Two straps close the open underside of a prosthetic hand's shell round a child's palm. This one is fixed on the thumb side, lies next to the skin, and must open daily and adjust to the palm's thickness.

Distances across the hand are from its middle.
- Fixing: under the shell's flat rim, by two 2.2 mm screws with 6 mm washers, 25.6 mm out and 26 mm apart along the hand.
- The rim's inner edge is 23.4 mm out. From there the strap drops at about 40° and follows the palm at a radius of about 28 mm.
- The opposite strap comes from the other side, outside this one, and reaches 18 mm past the middle. It is 35 mm wide, with hook and loop on both faces.
- The curled thumb needs the space beyond 28.5 mm, over 14 mm midway between the screws.
- Pull along the strap: 63 N.
- Free length along the hand: 40 mm.
- 20 a year; sweat and wiping.

Opening daily and setting to any thickness calls for a lap that can be pressed together anywhere, so the strap is double-sided hook-and-loop tape, 1.5 mm thick, with only hooks on one face and only loops on the other. It needs no buckle against the skin. The loops go toward the skin, which hooks would chafe, and the hooks toward the opposite strap. The blank fits either way up, so look for the loops inside before driving the screws.

The lap carries the 63 N in shear. At 35 mm wide, and reaching 15 mm past the middle, the strap shares about 35 mm of length with its partner: 12 cm², or 5 N per cm². Its developed length is 48 mm.

Two 2.4 mm holes take the screws, each with about 32 N. The strap runs on to 30 mm from the middle, which leaves 3.2 mm of tape outside each hole, 1.8 mm of it under the washer.

A notch 19 mm long and 2 mm deep in that end clears the thumb. It stops short of both holes.

The blank is cut flat by laser, and the beam seals the edges and holes against fraying. The tape takes its curve when worn.

CAD program (FreeCAD, mm):

```python
"""Inner palm strap."""

import math
import FreeCAD as App
import Part
from FreeCAD import Vector

STRAP_X, STRAP_W, STRAP_T, STRAP_END = 29.5, 35, 1.5, 30
STRAP_DIP, STRAP_LAP, STRAP_R = 40, 35, 27.5                # degrees down from the rim and past the middle, and the radius
DIP = math.radians(STRAP_DIP)
STRAP_SLANTS = (2, 2 + STRAP_T / math.tan(DIP))             # the straight below the knee, in the inner and the outer strap
STRAP_KNEE = (STRAP_R + 2 * STRAP_T) * math.sin(DIP) + STRAP_SLANTS[0] * math.cos(DIP) + STRAP_T / 2 / math.sin(DIP)
STRAP_HOLE, STRAP_NOTCH = 2.4, (19, 2)                      # the notch clears the thumb at full curl
PALM_SCREW = (2.2, 9.5)
STRAP_SCREWS = [(STRAP_X + x, STRAP_END - 2 * PALM_SCREW[0]) for x in (-13, 13)]            # in each side wall
layer = 0


def polar(center, radius, degrees):
    """Point around center in the YZ plane, with the angle from +y towards +z."""
    a = math.radians(degrees)
    return center + Vector(0, radius * math.cos(a), radius * math.sin(a))


def arc(center, radius, start, end):
    """Arc around center in the YZ plane."""
    return Part.Arc(polar(center, radius, start),
                    polar(center, radius, (start + end) / 2),
                    polar(center, radius, end)).toShape()


def line(a, b):
    return Part.LineSegment(a, b).toShape()


# side profile: flat, knee, slant and the bend around the palm
x0 = STRAP_X - STRAP_W / 2
r_top = STRAP_R + layer * STRAP_T
r_bottom = r_top + STRAP_T
knee = Vector(x0, STRAP_KNEE, -2 * STRAP_T)
slant = polar(knee, 1.5 * STRAP_T + r_top + STRAP_T / 2, 90 + STRAP_DIP)
bend = polar(slant, STRAP_SLANTS[layer], 180 + STRAP_DIP)
a_knee = 90 + STRAP_DIP
a_start = 270 + STRAP_DIP
a_end = 270 - STRAP_LAP

end_top = Vector(x0, STRAP_END, 0)
end_bottom = Vector(x0, STRAP_END, -STRAP_T)
profile = Part.Wire([
    line(end_top, polar(knee, 2 * STRAP_T, 90)),
    arc(knee, 2 * STRAP_T, 90, a_knee),
    line(polar(knee, 2 * STRAP_T, a_knee), polar(bend, r_top, a_start)),
    arc(bend, r_top, a_start, a_end),
    line(polar(bend, r_top, a_end), polar(bend, r_bottom, a_end)),
    arc(bend, r_bottom, a_end, a_start),
    line(polar(bend, r_bottom, a_start), polar(knee, STRAP_T, a_knee)),
    arc(knee, STRAP_T, a_knee, 90),
    line(polar(knee, STRAP_T, 90), end_bottom),
    line(end_bottom, end_top),
])
strap = Part.Face(profile).extrude(Vector(STRAP_W, 0, 0))

# notch with round ends
r = STRAP_NOTCH[1]
h = STRAP_NOTCH[0] / 2
z = -2 * STRAP_T
p1 = Vector(STRAP_X - h + r, STRAP_END - r, z)
p2 = Vector(STRAP_X + h - r, STRAP_END - r, z)
p3 = Vector(STRAP_X + h - r, STRAP_END + r, z)
p4 = Vector(STRAP_X - h + r, STRAP_END + r, z)
slot = Part.Wire([
    line(p1, p2),
    Part.Arc(p2, Vector(STRAP_X + h, STRAP_END, z), p3).toShape(),
    line(p3, p4),
    Part.Arc(p4, Vector(STRAP_X - h, STRAP_END, z), p1).toShape(),
])
strap = strap.cut(Part.Face(slot).extrude(Vector(0, 0, 3 * STRAP_T)))

for x, y in STRAP_SCREWS:
    strap = strap.cut(Part.makeCylinder(STRAP_HOLE / 2, 3 * STRAP_T, Vector(x, y, z)))

result = strap
Part.show(result)
```
